Inside a motor's terminal box, four bought sockets need a firm holder, and the cables' screens need an earth.

Datum: a line across the box 13 mm in front of its middle, at the height of four cast posts. Lengths run rearward.

- Posts: M3 threads at 12 and 39 along, 17.5 either side.
- Sockets latch in a 1.5 mm panel. Bodies: power 24.5 × 7.4, signal 15.9 × 6.9, thermistor and brake 6.9 × 3.9 each. Spring ears need 0.8 more on two opposite sides, and a catch on a third side needs a notch.
- Power leads arrive from the front, the others from below.
- Two screen lugs, each under an M3 screw.
- Limits: box 47.3 wide inside; lid-screw posts of 4.1 radius at 50 along, 22.5 either side; lid 32 above, its sides closer than the box's: 44.6 apart at 21 up.
- Plugs are pushed and pulled at every motor swap. 100 °C. 5,000 a year.

The screens have to reach earth through this part, and plugs are forced in and out of it, so it is metal. Galvanised steel 1.5 thick suits the sockets' latches and holds three turns of an M3 thread, so the two screen screws need no nuts.

Leads come from two directions, so there are two faces: a deck 47 × 43 on the posts for the three small sockets, and an upstand 21 high at its front for the power socket, in line with its leads. One bend makes both. The blank is pierced and cut in a compound die.

Each cut-out has a notch for the socket's catch, so a socket clips in only one way round. The screen screws sit in the upstand at 17.5 either side of the power socket, facing the incoming cables.

The rear corners are cut off by 4 mm; square ones would hit the lid-screw posts.

CAD program (build123d, mm):

```python
"""Contact carrier. The sockets clip into its deck and upstand"""

from build123d import *

CLEARANCE = {3: 3.4, 4: 4.5, 6: 6.6}
CARRIER_SCREWS = [(x, j * 17.5) for x in (12, 39) for j in (1, -1)]
CARRIER_L, CARRIER_W, CARRIER_H, CARRIER_T, CARRIER_BEND, CARRIER_CUT, CARRIER_CORNER = 47, 43, 21, 1.5, 1.5, 4, 3
SCREEN_SCREWS = [(j * 17.5, 15) for j in (1, -1)]  # across and up: they take the lugs of the cables' screens
CONNECTORS = {"Power": (5.7, 4, 1), "Thermistor": (3, 2, 1), "Brake": (3, 1, 2), "Signal": (3, 5, 2)}  # pitch, columns, rows
EAR_OUT = 0.7
CATCH_W = 2
CATCH_H = 1.2
PANEL_PLAY = 0.1
POWER_SOCKET_UP = 12.5  # in the upstand
DECK_SOCKETS = {"Thermistor": (25, -15.5, 180), "Brake": (25, 15.5, -90), "Signal": (39, 0, -90)}  # place in the deck, and turn
UP = (Align.CENTER, Align.CENTER, Align.MIN)


def outline(points, plane=Plane.XY):
    """A face through corners (u, v) or (u, v, radius)."""
    if sum(a[0] * b[1] - b[0] * a[1] for a, b in zip(points, points[1:] + points[:1])) < 0:
        points = points[::-1]
    with BuildSketch() as sketch:
        Polygon(*[p[:2] for p in points], align=None)
        for p in points:
            if len(p) > 2:
                fillet(sketch.vertices().sort_by_distance((p[0], p[1], 0))[0], p[2])
    return plane * sketch.sketch.face()


def both_sides(half):
    """Corners above the u axis, and their mirror image below it."""
    return half + [(p[0], -p[1], *p[2:]) for p in half[::-1]]


def connector_face(pitch, columns, rows):
    """Width and height of a connector's body."""
    return round((columns + 0.3) * pitch, 1), round((rows + 0.3) * pitch, 1)


def cut_out(name):
    """Corners of a socket's hole in the panel; the notch passes its catch and keys it."""
    width, height = connector_face(*CONNECTORS[name])
    x, y, notch = width / 2 + EAR_OUT + PANEL_PLAY, height / 2 + PANEL_PLAY, CATCH_W / 2 + 0.3
    half = [(x, -y), (x, y), (notch, y), (notch, y + CATCH_H + 0.3)]
    return [(u, v, 0.2) for u, v in half + [(-u, v) for u, v in half[::-1]]]


SOCKET_PLACES = {"Power": Plane((0, 0, POWER_SOCKET_UP), x_dir=(0, 1, 0), z_dir=(1, 0, 0)).location, **{name: Pos(x, y) * Rot(0, 0, turn) for name, (x, y, turn) in DECK_SOCKETS.items()}}
DECK_END = [(CARRIER_L, CARRIER_W / 2 - CARRIER_CUT, 2), (CARRIER_L - CARRIER_CUT, CARRIER_W / 2, 2)]  # clear of the lid's screw posts

t, r, half = CARRIER_T, CARRIER_BEND, CARRIER_W / 2
with BuildPart() as carrier:
    extrude(outline([(0, 0, r + t), (CARRIER_L, 0), (CARRIER_L, t), (t, t, r), (t, CARRIER_H), (0, CARRIER_H)], Plane.XZ), amount=half, both=True)
    fillet(carrier.edges().filter_by(Axis.X).group_by(Axis.Z)[-1], CARRIER_CORNER)
    extrude(outline(both_sides([*DECK_END, (-1, half)])), amount=CARRIER_H, mode=Mode.INTERSECT)
    for name, place in SOCKET_PLACES.items():
        extrude(place * outline(cut_out(name)), amount=t, mode=Mode.SUBTRACT)
    with Locations(*CARRIER_SCREWS):
        Cylinder(CLEARANCE[3] / 2, t, align=UP, mode=Mode.SUBTRACT)
    with Locations(*[Plane.YZ.location * Pos(y, z) for y, z in SCREEN_SCREWS]):
        Cylinder(3 / 2, t, align=UP, mode=Mode.SUBTRACT)

result = carrier.part
```
